In a key-set calculator a slide moves 0.8 mm per digit, and a pinion on a spindle must follow it by 10 mm per digit, over 90 mm. This lever joins them.

Distances are from the pivot axis.
- Pivot: a fixed post with a bronze bush, 10 mm outside.
- Slide: a 6 mm pin on the lever works in its cross slot, anywhere from 10.9 to 18.1 mm away.
- Spindle: square to the lever's middle position, 216.4 mm away. The pinion goes 45 mm to each side. It is held by a fork with a 10 mm foot, which swivels on a 4 mm pin standing on the lever.
- Height free for the lever: 6 mm, between another post's end and the machine's floor.
- Struck keys push the slide with 20 N. The lever's own mass then throws the pinion past its place.
- One per machine, 120 a year.

The ratio is 10 / 0.8 = 12.5. With the slide's pin 17.5 mm from the pivot, the fork's pin comes at 218.75 mm. Its arc then runs 2.3 mm beyond the spindle at mid-travel and 2.3 mm short at both ends, the smallest error the fork must take up. All three holes lie on one line, so the ratio holds at every digit.

Strength hardly counts: 20 N at the slide is 1.6 N at the fork. Mass does, so the lever is 4.76 mm aluminium 6061-T6, about 31 g; steel would weigh 90 g. It tapers from 16 mm wide at the pivot to 6 mm near the tip, where inertia costs most, and ends in a 12 mm eye that supports the fork's foot.

The outline is laser-cut. The 10 mm bush hole and the two pin holes are reamed in one jig, as their spacing sets the ratio. The bare lever is then anodised black, as the acid bath would attack steel and bronze. Last, the pins are pressed in, and so is the bush, which turns with the lever on the post.

The model, in CadQuery:

```python
"""Long lever. Its link pin runs in the slide's slot, so the pinion is driven both ways"""

import cadquery as cq

PLATE = 4.76
DOWEL_FIT = 0.02  # holes for dowel pins are reamed under size
TRACK = 10
BUSH_D = 10
STEP = 0.8
RATIO = TRACK / STEP
LINK_ARM = 17.5
LINK_D = 6
FORK_SHANK = 10
FORK_PIN_D = 4
LEVER_L = RATIO * LINK_ARM

root = BUSH_D / 2 + 3
tip = 3

result = (
    cq.Workplane("XY")
    .circle(root)
    .extrude(-PLATE)
    # An arm on +y that tapers to the round end
    .polyline([(-root, 0), (root, 0), (tip, LEVER_L - tip), (-tip, LEVER_L - tip)])
    .close()
    .extrude(-PLATE)
    .moveTo(0, LEVER_L)
    .circle(FORK_SHANK / 2 + 1)
    .extrude(-PLATE)
    .moveTo(0, 0)
    .circle(BUSH_D / 2)
    .moveTo(0, LINK_ARM)
    .circle((LINK_D - DOWEL_FIT) / 2)
    .moveTo(0, LEVER_L)
    .circle((FORK_PIN_D - DOWEL_FIT) / 2)
    .cutThruAll()
)
```
